- Pivot for a plastic lever that works the charge switches of a breaker mechanism.
- It stands square on the outside of a 5 mm steel plate with a 6 mm hole. Nothing may project on the plate's inside, where other parts move.
- Datum: the plate's outer face. The lever's hub runs from 11.5 to 33.5 mm, with a bore of 6.2 mm, and swings 33°.
- Between plate and lever lies a small torsion spring, 10.2 mm inside, which needs a core.
- The lever must come off for service.
- Side load on the order of 10 N; 10,000 swings, indoors.
- 1,500 a year.

The load is slight, so squareness and a flush back matter more than strength. The stud is turned in S355, which is soft enough to rivet.

Its 6 mm tail passes through the plate and is upset into a countersink 1.2 mm deep, so nothing stands out inside. The program draws it so, as riveted. It is turned with a straight tail, 5.9 mm in diameter and 5.7 mm long, which goes through the hole; the 0.7 mm that then stands out is pressed down into the countersink. A 9 mm shoulder seats on the outer face and keeps the stud square. A narrow relief in the corner lets it sit flat.

The shoulder runs out to 11.3 mm. It spaces the lever and also serves as the core for the 10.2 mm spring. The 6 mm journal beyond it carries the hub with 0.2 mm of play at each end. At 33.7 mm a groove of 5 mm diameter takes an E-clip, which pulls off sideways when the lever has to come out.

The part in FreeCAD (millimetres):

```python
"""Lever stud, drawn as riveted; x = 0 is the plate's outer face."""

import FreeCAD as App
import Part
from FreeCAD import Vector

END_PLAY = 0.2
EDGE = 0.3  # chamfer on the stud's end
RIVET_HEAD = 1.2  # the depth of a stud's sunk head
E_CLIP_GROOVE = 5
E_CLIP_SLOT = 0.75
PLATE_T = 5
INNER = 47.5
OUTER = INNER + PLATE_T
STAKE_NECK = (12.5, 0.6)
STUD_D, STUD_SHOULDER = 6, 9
LEVER_X = (-86, -64)

span = LEVER_X
shoulder, end = -OUTER - span[1] - END_PLAY, -OUTER - span[0] + END_PLAY
tip = end + 2.5
r = STUD_D / 2
neck_r = r - EDGE

# Half the section of a turned piece on the x axis.
# Its tail goes through the sheet from x = 0, upset into a countersink.
corners = [
    (-PLATE_T, 0),
    (tip, 0),
    (tip, r - EDGE),
    (tip - EDGE, r),
    (end + E_CLIP_SLOT, r),
    (end + E_CLIP_SLOT, E_CLIP_GROOVE / 2),
    (end, E_CLIP_GROOVE / 2),
    (end, r),
    (shoulder, r),
    (shoulder, STUD_SHOULDER / 2),
    (0, STUD_SHOULDER / 2),
    (0, neck_r),  # lets the shoulder seat
    (-STAKE_NECK[1], neck_r),
    (-STAKE_NECK[1], r),
    (-PLATE_T + RIVET_HEAD, r),
    (-PLATE_T, r + RIVET_HEAD),
]
points = [Vector(x, y, 0) for x, y in corners]
section = Part.Face(Part.makePolygon(points + points[:1]))
stud = section.revolve(Vector(0, 0, 0), Vector(1, 0, 0), 360)

result = stud
Part.show(result)
```
